Needed: the large gear of a turret that swings 180° each way on a drone, 60,000 a year. Datum: its axis, with z 0 on its underside, mm.
- Pinion: 12 teeth, module 0.5, 20°, profile shift +0.3, 10.5 from the axis, z 0 to 2.5. The turret should turn 2.5 times slower.
- Spindle from above: 5.9 across with a flat 2.5 from the axis at z 2.5, tapering by 0.6° a side to its end at z 0. Torque up to 14 mN m.
- Ring magnet 8 x 11 x 1, to lie flush in the underside; a sensor stands 0.5 below it.
- A loose stop ring, 10.8 across and 1.9 high, lies 0.1 above z 2.5. Its finger, 18° wide, reaches out to radius 8.8. The wheel must push the finger along after 160° from the middle position, either way. In the middle position the finger points to +y and the spindle's flat faces +x.
- Fixed lugs stand outside radius 7 above the wheel. The ceiling is at z 4.7. Round the spindle a fixed bush, 8.5 across, comes down to z 2.7.
- It runs without further oiling.

Small teeth that run dry suggest nylon, so I mould this in PA6. The ratio gives 30 teeth. The pinion has its +0.3 shift because 12 teeth would otherwise be undercut. I give the wheel −0.3, which keeps the centres at 10.5. It comes out 15.7 mm across and 2.5 thick.

At 14 mN m the teeth carry 14 / 7.5 = 1.9 N. The bore has a flat, so the torque does not depend on glue.

The magnet lies in a ring groove 1 mm deep. Outside it, 1.2 mm of nylon remains under the tooth roots.

On top stands one lug, from radius 5.6 to 6.7 and 22° wide. That clears the stop ring by 0.2 mm and the fixed lugs by 0.3. With half its width and half the finger's, 11° and 9°, it meets the finger after 160°. It is 1.7 mm high, slightly lower than the ring. Three gates on the hub's underside, away from the bush, fill the teeth evenly, which keeps the wheel round.

The part in build123d (millimetres):

```python
"""Pan wheel."""

from functools import cache
from math import acos, cos, degrees, pi, radians, sin, tan
from build123d import *

FINE_DRAFT = 0.6
GLUE_GAP = 0.06
SPINDLE_D = 6
SPINDLE_FLAT = 2.5
MODULE = 0.5
WHEEL_TEETH = 30
GEAR_W = 2.5
MAGNET_BORE = 8
MAGNET_D = 11
MAGNET_T = 1
WHEEL_LUG = (5.6, 6.7, 11)
STOP_H = 1.9


def outline(points, radius=0):
    """A polygon with its corners rounded."""
    with BuildSketch() as sketch:
        with BuildLine():
            Polyline(*points, close=True)
        make_face()
        if radius:
            fillet(sketch.vertices(), radius)
    return sketch.sketch


def disc(d, at=(0, 0), flat=None):
    """A circle, with a flat at that distance from its centre if one is given."""
    with BuildSketch() as sketch:
        with Locations(at[:2]):
            Circle(d / 2)
        if flat:
            with Locations((at[0] + flat + d / 2, at[1])):
                Rectangle(d, d, mode=Mode.SUBTRACT)
    return sketch.sketch


def prism(sketch, start, end, draft=0, on=Plane.XY):
    """The sketch drawn out from start to end along the plane's normal. It narrows by the draft on its way."""
    face = sketch.faces()[0]
    face = face if face.normal_at().Z > 0 else -face
    solid = Solid.extrude(face, (0, 0, abs(end - start)))
    if draft:
        solid = solid.draft([side for side in solid.faces() if abs(side.normal_at().Z) < 0.5], Plane.XY, draft)
    return (solid if end > start else solid.mirror(Plane.XY)).moved(on.offset(start).location)


def peg(d, start, end, at=(0, 0), draft=0, on=Plane.XY):
    """A round boss or hole, d across at start."""
    length = abs(end - start)
    base = Plane(on.from_local_coords((*at[:2], start)), x_dir=on.x_dir, z_dir=on.z_dir * (1 if end > start else -1))
    return Solid.make_cone(d / 2, d / 2 - length * tan(radians(draft)), length, base) if draft else Solid.make_cylinder(d / 2, length, base)


def fuse(*solids):
    add(list(solids))


def cut(*solids):
    add(list(solids), mode=Mode.SUBTRACT)


def polar(radius, angle):
    return radius * cos(radians(angle)), radius * sin(radians(angle))


def sector(inner, outer, half, heading):
    """A piece of a ring, half its angle to each side of the heading."""
    with BuildSketch() as sketch:
        Circle(outer)
        Circle(inner, mode=Mode.SUBTRACT)
        add(outline([(0, 0), polar(2 * outer, heading - half), polar(2 * outer, heading + half)]), mode=Mode.INTERSECT)
    return sketch.sketch


def gear_outline(teeth, shift):
    """Involute teeth of 20 degrees, with a tooth on +x."""
    pitch = MODULE * teeth / 2
    base, tip, root = pitch * cos(radians(20)), pitch + MODULE * (1 + shift), pitch - MODULE * (1.25 - shift)
    involute = lambda r: tan(acos(min(base / r, 1))) - acos(min(base / r, 1))
    thickness = MODULE * (pi / 2 + 2 * shift * tan(radians(20))) - 0.07
    half = lambda r: degrees(thickness / 2 / pitch + involute(pitch) - involute(r))
    start = max(base, root + 0.05)
    radii = (start, (start + tip) / 2, tip)
    with BuildSketch() as sketch:
        with BuildLine():
            for turn in (360 * k / teeth for k in range(teeth)):
                rising, falling = ([polar(r, turn + way * half(r)) for r in radii] for way in (-1, 1))
                ThreePointArc(*rising)
                Line(rising[-1], falling[-1])
                ThreePointArc(*falling[::-1])
                after = turn + 360 / teeth - half(start)
                Polyline(falling[0], polar(root, turn + half(start)), polar(root, after), polar(start, after))
        make_face()
    return sketch.sketch


@cache
def make_pan_wheel():
    with BuildPart() as wheel:
        add(prism(gear_outline(WHEEL_TEETH, -0.3), 0, GEAR_W))
        cut(prism(disc(SPINDLE_D - 0.1 + GLUE_GAP, flat=SPINDLE_FLAT + GLUE_GAP / 2), GEAR_W, 0, FINE_DRAFT))
        cut(peg(MAGNET_D + GLUE_GAP, 0, MAGNET_T) - peg(MAGNET_BORE - GLUE_GAP, 0, MAGNET_T))
        fuse(prism(sector(*WHEEL_LUG, -90), GEAR_W, GEAR_W + STOP_H - 0.2))
    return wheel.part


result = make_pan_wheel()
```
